A six-legged robot hangs its legs from this deck. Each hip servo turns its leg by pushing against the deck through a plastic horn. Datum: centre of the middle hip line, x toward the tail, mm.

1. Six hip axes at x = −110, 0 and 88.5, y = ±30. Each horn has a 7 mm hub and a 1.5 mm thick arm, tapering from 5.6 wide at the axis to 4.2 at 14 mm out, with a round tip. It points to the centreline, its top level with the deck's top. The hub reaches 2.7 mm below the arm.
2. Servo stall torque is 0.18 N·m.
3. A bar lies over each pair of hips, on M3 screws at y = ±10. At each hip axis an M2 screw goes down through the bar and the horn into the servo's shaft, and carries the leg.
4. M3 standoffs at (−92, ±10), (18.5, ±10) and (75, 0).
5. Room for one spare micro servo at x = −117.5: case 22.8 × 12.2, ear holes 28 apart.
6. 100 g payload in the middle, and spare fixing holes.
7. Light and cheap, 500 a year.

The horns decide this part. At stall each tip pushes with about 0.18 N·m / 14 mm = 13 N, so I let the deck's own edge take it: a horn-shaped cut-out with 0.15 mm of play a side. It goes right through, because the hub hangs below the arm. The bars above stop the horns from lifting out, and the M2 screws through the bars stop them from dropping.

That makes it a flat profile, laser-cut from 3 mm acrylic. A web of 2.1 mm is left between each horn tip and the nearest bar screw hole.

Only the hips need width. Lobes of 8.5 mm radius leave 4.8 mm of sheet outside each hub, and between them the deck narrows to 38 mm to save weight. The corner where the nose meets this waist has a 15 mm radius.

A 23.3 × 12.5 mm window at the nose takes the spare servo. Rows of 3.2 mm holes are for add-ons, and there is a 22 mm round opening at x = 48.

The model, in FreeCAD:

```python
"""Top deck."""

from math import sqrt
import FreeCAD as App
import Part
from FreeCAD import Vector

T = 3  # acrylic sheet
M3_HOLE, M2_HOLE, SPARE_HOLE, WIDE_HOLE = 3.2, 2.2, 3.2, 4.5
HIP_X = (-110, 0, 88.5)
HIP_Y = 30
WAIST = 38
LOBE_R = 8.5
NOSE_X, NOSE_W, NOSE_ROOT_Y = -139, 9, 28.5
FLARE_START, FLARE_X, FLARE_R = (6.8, 35), -91.5, 15  # behind the front lobes
NOSE_WINDOW_X = -117.5  # takes a spare servo, its shaft ahead, hung on 4 mm spacers to pass under the front bar
ROW_Y = 10
STANDOFFS = [(x, y) for x in (-92, 18.5) for y in (-ROW_Y, ROW_Y)] + [(75, 0)]
TOP_SPARES = [(x, y) for x in (-81.5, -56.5, -32, 26, 36, 65, 75) for y in (-ROW_Y, ROW_Y)] + [(26, 0)]
WIDE_SPARES = [(-20, -ROW_Y), (-20, ROW_Y), (-7.5, 0), (7.5, 0)]
PORT_X, PORT_D = 48, 22
CASE_L = 22.8
CASE_W = 12.2
EAR_PITCH = 28
WINDOW_L, WINDOW_W = CASE_L + 0.5, CASE_W + 0.3
HUB_D = 7
HORN_L = 14
HORN_ROOT_W = 5.6
HORN_TIP_W = 4.2
HORN_PLAY = 0.15  # a side
BAR_SCREWS = [(x, y) for x in HIP_X for y in (-ROW_Y, ROW_Y)]


def plate(edges):
    """Sheet-thick solid inside a closed run of edges in XY."""
    return Part.Face(Part.Wire(edges)).extrude(Vector(0, 0, T))


def hip_lobes(x):
    """Slot across the deck, round at both hips."""
    a, b = Vector(x + LOBE_R, -HIP_Y, 0), Vector(x + LOBE_R, HIP_Y, 0)
    c, d = Vector(x - LOBE_R, HIP_Y, 0), Vector(x - LOBE_R, -HIP_Y, 0)
    return plate([
        Part.LineSegment(a, b).toShape(),
        Part.Arc(b, Vector(x, HIP_Y + LOBE_R, 0), c).toShape(),
        Part.LineSegment(c, d).toShape(),
        Part.Arc(d, Vector(x, -HIP_Y - LOBE_R, 0), a).toShape(),
    ])


def deck_outline():
    """Waist, hip lobes and nose."""
    front = HIP_X[0]
    side = [(NOSE_X, NOSE_W / 2), (front - LOBE_R, NOSE_ROOT_Y), (front + FLARE_START[0], FLARE_START[1]), (FLARE_X, WAIST / 2), (HIP_X[2], WAIST / 2)]
    points = [Vector(x, -y, 0) for x, y in side] + [Vector(x, y, 0) for x, y in side[::-1]]
    body = plate(Part.makePolygon(points + points[:1]).Edges)
    body = body.makeFillet(FLARE_R, [e for e in body.Edges if abs(e.CenterOfMass.x - FLARE_X) < 1])
    return body.multiFuse([hip_lobes(x) for x in HIP_X]).removeSplitter()


def horn_outline(play=0):
    hub, root, tip = HUB_D / 2 + play, HORN_ROOT_W / 2 + play, HORN_TIP_W / 2 + play
    # where the arm's tapered sides leave the hub
    slope = (root - tip) / HORN_L
    x = (slope * root + sqrt(hub**2 * (1 + slope**2) - root**2)) / (1 + slope**2)
    y = root - slope * x
    a, b = Vector(x, -y, 0), Vector(HORN_L, -tip, 0)
    c, d = Vector(HORN_L, tip, 0), Vector(x, y, 0)
    return plate([
        Part.LineSegment(a, b).toShape(),
        Part.Arc(b, Vector(HORN_L + tip, 0, 0), c).toShape(),
        Part.LineSegment(c, d).toShape(),
        Part.Arc(d, Vector(-hub, 0, 0), a).toShape(),
    ])


def round_holes(places, diameter):
    return [Part.makeCylinder(diameter / 2, T + 2, Vector(x, y, -1)) for x, y in places]


outline, pocket = deck_outline(), horn_outline(HORN_PLAY)

cuts = round_holes(STANDOFFS, M3_HOLE)
cuts += round_holes(WIDE_SPARES, WIDE_HOLE)
cuts.append(Part.makeBox(WINDOW_L, WINDOW_W, T + 2, Vector(NOSE_WINDOW_X - WINDOW_L / 2, -WINDOW_W / 2, -1)))  # SG90 case
cuts += round_holes([(NOSE_WINDOW_X - EAR_PITCH / 2, 0), (NOSE_WINDOW_X + EAR_PITCH / 2, 0)], M2_HOLE)
cuts += round_holes(TOP_SPARES, SPARE_HOLE)
cuts += round_holes(BAR_SCREWS, M3_HOLE)
cuts += round_holes([(PORT_X, 0)], PORT_D)
for x in HIP_X:
    for side in (-1, 1):  # -1 near, 1 far
        place = App.Placement(Vector(x, side * HIP_Y, 0), App.Rotation(Vector(0, 0, 1), -90 * side))
        cuts.append(pocket.transformed(place.toMatrix()))  # keys each hip horn, under its cross bar

result = outline.cut(cuts).removeSplitter()
Part.show(result)
```
